Needed: 90 a year of a fixed bearing for the steering levers of a small radio-controlled truck, three levers to a truck.

Each lever is a printed part, 14.4 mm high at its pivot, and turns about an upright M3 screw. The screw goes down through it into a plastic pad. The lever's underside must run 0.6 mm above the pad, and 0.2 mm of end play must remain under the screw's head, which is 5.5 mm across. The lever's hole is reamed to 4.0 mm.

The screw must be fully tight without holding the lever. Steering forces reach about 90 N sideways when a wheel is blocked. The lever swings less than 30° each way, in dust, without oil. Slack here shows up as wander at the wheels.

The lengths add up directly: 0.6 mm under the lever, 14.4 mm of lever and 0.2 mm of play make 15.2 mm. The screw clamps this length against the pad, and the lever turns freely round it.

A flange 0.6 mm thick sets the lever's height. It is 6.5 mm wide, so the clamping force spreads on the plastic pad and the lever has a smooth face to run on.

Outside, the bush measures 3.95 mm, which leaves 0.05 mm in the reamed hole and keeps wander low. The 3.1 mm bore passes the screw. At 90 N the mean pressure is 90 / (3.95 x 14.4) = 1.6 MPa.

Such a thin wall, a little over 0.4 mm, calls for metal. Brass C360 turns cleanly to size and runs dry against plastic. A fine chamfer at the top helps the bush enter the lever.

The model, in build123d:

```python
"""Long pivot bush."""

from build123d import *

EDGE_BREAK = 0.2
PIVOT_D = 3.95
PIVOT_FLANGE = (6.5, 0.6)
PIVOT_LONG = {"Short": 4.3, "Medium": 8, "Long": 15.2}
BUSH_BORE = 3.1
X, Y, Z = Vector(1, 0, 0), Vector(0, 1, 0), Vector(0, 0, 1)
CUT = Mode.SUBTRACT
ACROSS = {"X": (Plane.YZ, X), "Y": (Plane.XZ, Y), "Z": (Plane.XY, Z)}


def pad(sketch, axis, start, end, mode=Mode.ADD):
    plane, way = ACROSS[axis]
    extrude(Pos(way * start) * plane.location * sketch, amount=end - start, dir=way, mode=mode)


def discs(d, *centres):
    with BuildSketch() as shape:
        with Locations(*(centres or [(0, 0)])):
            Circle(d / 2)
    return shape.sketch


def holes(d, axis, start, end, *centres):
    pad(discs(d, *centres), axis, start, end, CUT)


size = "Long"

with BuildPart() as bush:
    pad(discs(PIVOT_D), "Z", 0, PIVOT_LONG[size])
    chamfer(bush.edges().group_by(Axis.Z)[-1], EDGE_BREAK / 2)
    pad(discs(PIVOT_FLANGE[0]), "Z", 0, PIVOT_FLANGE[1])
    holes(BUSH_BORE, "Z", 0, PIVOT_LONG[size])

result = bush.part
```
